This part hangs a touch screen behind the sloping face of an instrument's plastic head. In mm, x is from the screen's centreline, y back from the head's front lower edge, z up from that edge.

- Screen: 60 g, on four standoffs tapped M3. Their ends lie in a plane that rises toward the back at 55° to the horizontal, centred at y 32.5, z 79.2. They sit 47 to each side of the centre, and 19 above and below it along the slope.
- A connector, 12.5 × 6, stands 3 behind that plane at its centre. Its plug must go on and off with the screen mounted.
- Head: four bosses under the roof for 2.9 mm tapping screws, at x ±35, y 63 and 81. Their ends are at z 103, and screws go in from below.
- A finger presses with 1 N anywhere on the view, which reaches 22 below the centre along the slope.
- Indoors, dry, out of sight.
- 1,500 a year from a sheet-metal shop.

Two flat seats at 55° to each other ask for one sheet with one fold. I use 1.2 mm galvanised steel, laser-cut, bent and tumbled. It sits dry and hidden, so the zinc is finish enough.

The width is 104 mm, which leaves 5 mm outside the centres of the standoff holes. The sloping leg is 55 mm long and the level one 40 mm, enough to take both rows of bosses. All eight holes are 3.4 mm, and those nearest the fold keep 7 mm from it, so bending doesn't pull them oval.

A 60 × 30 mm window in the sloping leg leaves room for the plug and for fingers to pull it. It also makes the weakest section: 44 mm of sheet remains beside it. With 1 N at the bottom of the view, 37 mm below the window's top edge, the stress is 37 / (44 × 1.2² / 6) = 3.5 N/mm², far too little to bend it for good.

The part in OpenSCAD (millimetres):

```openscad
// Screen bracket. Here x = 0 is the middle of the head; the screen's centreline is at x = 60.

$fn = 96;

HEIGHT = 525;
SHEET = 1.2;
BEND_R = 1.2;
HEAD_Z = 409;
CLEAR_3 = 3.4;
DRAFT = 1;  // the moulded sides lean in
HEAD_H = HEIGHT - HEAD_Z;
SLOPE = 55;
FACET_Z = 58;
SCREEN_X = 60;
RECESS = 0.6;
SCREEN_DEEP = 13;
SCREEN_W = 104;
SCREEN_HOLES = [for (x = [-47, 47], y = [-19, 19]) [x, y]];
BRACKET_Z = HEAD_H - 13;
BRACKET_HOLES = [for (y = [81, 63], x = [-35, 35]) [SCREEN_X + x, y]];
LEAN = tan(DRAFT);
SLOPE_NORMAL = [0, -sin(SLOPE), cos(SLOPE)];
FACET_RISE = (HEAD_H - FACET_Z) / 2;
FACET = [SCREEN_X, FACET_Z * LEAN + FACET_RISE / tan(SLOPE), FACET_Z + FACET_RISE];
PANE = FACET - RECESS * SLOPE_NORMAL;
eps = 0.01;

back = PANE - SCREEN_DEEP * SLOPE_NORMAL;

// Side profile, as [y, z]
toe = [back.y - 26 * cos(SLOPE), back.z - 26 * sin(SLOPE)];
knee = toe.x + (BRACKET_Z - toe.y) / tan(SLOPE);
tail = BRACKET_HOLES[0].y + 8;
under = toe - SHEET * [SLOPE_NORMAL.y, SLOPE_NORMAL.z];
bend = [knee + (BEND_R + SHEET) * tan(SLOPE / 2), BRACKET_Z - SHEET - BEND_R];
BEND_STEPS = 16;

// Points round the bend, from the flat down to the slope
function bend_arc(r) = [
    for (i = [0 : BEND_STEPS])
        let (a = 90 + SLOPE * i / BEND_STEPS)
        bend + r * [cos(a), sin(a)]
];

module profile() {
    polygon(concat(
        [toe, under],
        [for (i = [BEND_STEPS : -1 : 0]) bend_arc(BEND_R)[i]],
        [[tail, BRACKET_Z - SHEET], [tail, BRACKET_Z]],
        bend_arc(BEND_R + SHEET)
    ));
}

module barrel(d, z0, z1, at = [[0, 0]]) {
    for (p = at)
        translate([p.x, p.y, z0])
            cylinder(d = d, h = z1 - z0);
}

module screen_openings() {
    offset(r = 4)
        square([60 - 2 * 4, 30 - 2 * 4], center = true);
    for (p = SCREEN_HOLES)
        translate(p)
            circle(d = CLEAR_3);
}

difference() {
    translate([SCREEN_X - SCREEN_W / 2, 0, 0])
        rotate([90, 0, 90])
            linear_extrude(height = SCREEN_W)
                profile();

    barrel(CLEAR_3, BRACKET_Z - SHEET - eps, BRACKET_Z + eps, BRACKET_HOLES);

    translate(back)
        rotate([SLOPE, 0, 0])
            translate([0, 0, -SHEET - eps])
                linear_extrude(height = SHEET + 2 * eps)
                    screen_openings();
}
```
